Two extraction fans under the bed of a laser cutter blow smoky air forward-to-rear into one shared chamber at its back, from which it leaves through a single outlet. This part forms the chamber's front and sides. It stands on a frame tube 80 mm wide with 10 mm corner radii, to which it is welded. With the datum on the tube's top, at its rear edge and the machine's midline, two round ducts of 150 mm outside and 148 mm inside diameter butt against the front at 77 mm ahead. Their axes are 85 mm up, at 20 mm left and 310 mm right. A flanged plate, made to suit, closes the top, the bottom and the rear, where it carries a 146 mm outlet 322 mm up, 20 mm left. Another frame tube lies 455 mm up. Pressure is low; the yearly need is 150.

The chamber should not throttle the fans and must fit on an 80 mm tube. I fold it from one sheet of 2 mm DC01 into a U, 75 mm deep, 556 mm wide and 427 mm high. Laser cutting and two bends need no tooling, and the open rear leaves room to weld the closing plate.

With 2 mm taken by the closing plate, the passage is 552 × 71 mm, or 39,200 mm². The two inlets together have 33,500 mm², so the air speeds up only where both streams enter the single outlet.

The inlets are 146 mm holes, smaller than the ducts' 148 mm bore. Each duct end therefore stands on sheet all round and can be welded from outside. The depth keeps the front over the tube, 3 mm behind its front edge, where the weld has to fill the gap of up to 3 mm that the rounded corner leaves. The height leaves 28 mm below the upper frame tube.

The model, in CadQuery:

```python
"""Riser body.

x runs ahead from 105 mm behind the lower tube's rear edge, y to the right from the machine's midline, as seen from its front,
and z up from the floor, 183 mm below that tube's top.
"""

import cadquery as cq

SHEET = 2
SILL_TOP = 183
DUCT_Y = -20
DUCT_Z = 268
PORT_D = 146
FAN_FOOT = 165
FAN_Y = (DUCT_Y, DUCT_Y + 2 * FAN_FOOT)  # each fan has its own duct
RISER_X, RISER_Y, RISER_TOP = (107, 182), (-133, 423), 610

(back, face), (left, right) = RISER_X, RISER_Y

# Bends have an inside radius of SHEET
bend = 2 * SHEET
body = (
    cq.Workplane("XY", origin=(0, 0, SILL_TOP))
    .moveTo(back, left)
    .lineTo(face - bend, left)
    .tangentArcPoint((bend, bend))
    .lineTo(face, right - bend)
    .tangentArcPoint((-bend, bend))
    .lineTo(back, right)
    .lineTo(back, right - SHEET)
    .lineTo(face - bend, right - SHEET)
    .tangentArcPoint((SHEET, -SHEET))
    .lineTo(face - SHEET, left + bend)
    .tangentArcPoint((-SHEET, -SHEET))
    .lineTo(back, left + SHEET)
    .close()
    .extrude(RISER_TOP - SILL_TOP)
)

ports = (
    cq.Workplane("YZ", origin=(face - SHEET, 0, 0))
    .pushPoints([(y, DUCT_Z) for y in FAN_Y])
    .circle(PORT_D / 2)
    .extrude(SHEET)
)

result = body.cut(ports)
```
